- One of three planet gears in the last stage of a 241 N·m gearbox.
- It meshes with a sun of 36 teeth and a ring of 108, both module 0.9, 20°, spur. Its own axis lies 32.4 mm from theirs.
- It runs on a needle cage 16 × 22 × 20, directly on the rollers, on a 15.99 mm pin. The needles should have 0.02 mm of play.
- Thrust washers stand 20.2 mm apart at its ends.
- Tooth force: 1,320 N square to the flank at each mesh, of which 1,240 N is tangential. The radial parts cancel, so 2,480 N is on the needles; three times that for one second in an emergency stop. Each tooth is bent both ways in every turn.
- Speed on the pin: 321 rpm, in grease.
- Gear flanks cannot be ground in our shop.
- 6,000 a year.

The centre distance fixes the teeth: 2 × 32.4/0.9 − 36 = 36.

Needles running straight on the bore need a hard raceway, and the sun mesh sees about 475 × √(1,240/(20 × 32.4) × 2) = 930 MPa. Case-hardened 16MnCr5 serves both and keeps a tough core under teeth that bend both ways.

The blank is turned, hobbed while held on its bore, and hardened. Only the bore is then ground, to 22.01, which gives the needles their 0.02 of play. The flanks stay as hobbed, so the teeth are cut 0.02 thin to leave them some backlash, and their roots are fully rounded.

Between bore and roots 4.1 mm of rim remains, 4.5 times the module. The face is 20 wide and leaves 0.2 between the washers.

CAD program (CadQuery, mm):

```python
"""Output planet."""

from math import acos, cos, degrees, pi, radians, sin, tan
import cadquery as cq

MODULE, PRESSURE_ANGLE = 0.9, 20
THINNING = 0.02
OUTPUT_PLANET_TEETH = 36
OUTPUT_FACE = 20
NEEDLE_CAGE = (16, 22)  # K16x22x20, with needles of 3: L10 is 40,000 hours at the rated load
PLANET_BORE = NEEDLE_CAGE[1] + 0.01
CHAMFER = 0.3


def tip_d(teeth):
    return MODULE * (teeth + 2)


def polar(r, angle):
    return r * cos(radians(angle)), r * sin(radians(angle))


def flank(teeth, radii, thicker):
    """(radius, half the tooth's angle) along an involute; below the base circle the flank is radial."""
    pitch, pressure = MODULE * teeth / 2, radians(PRESSURE_ANGLE)
    rolls = [acos(min(pitch * cos(pressure) / r, 1)) for r in radii]
    return [(r, degrees((pi * MODULE / 2 + thicker) / 2 / pitch + tan(pressure) - pressure - tan(a) + a)) for r, a in zip(radii, rolls)]


def toothed(teeth, thicker=-THINNING):
    """The outline of a spur gear with a tooth on +x. Its roots are fully rounded."""
    pitch, step = MODULE * teeth / 2, 360 / teeth
    low, high, root = pitch - MODULE, pitch + MODULE, MODULE / 4
    middle = (low + high) / 2
    (_, foot), (_, waist), (_, crest) = flank(teeth, (low, middle, high), thicker)
    outline = cq.Workplane("XY").moveTo(*polar(low, -foot))
    for k in range(teeth):
        turn = k * step
        outline = (
            outline
            .threePointArc(polar(middle, turn - waist), polar(high, turn - crest))
            .threePointArc(polar(high, turn), polar(high, turn + crest))
            .threePointArc(polar(middle, turn + waist), polar(low, turn + foot))
            .threePointArc(polar(low - root, turn + step / 2), polar(low, turn + step - foot))
        )
    return outline.close()


teeth = OUTPUT_PLANET_TEETH
face = OUTPUT_FACE

blank = (
    cq.Workplane("XY")
    .circle(tip_d(teeth) / 2)
    .circle(PLANET_BORE / 2)
    .extrude(face)
    .faces("|Z")
    .edges()
    .chamfer(CHAMFER)
)

result = blank.intersect(toothed(teeth).extrude(face))
```
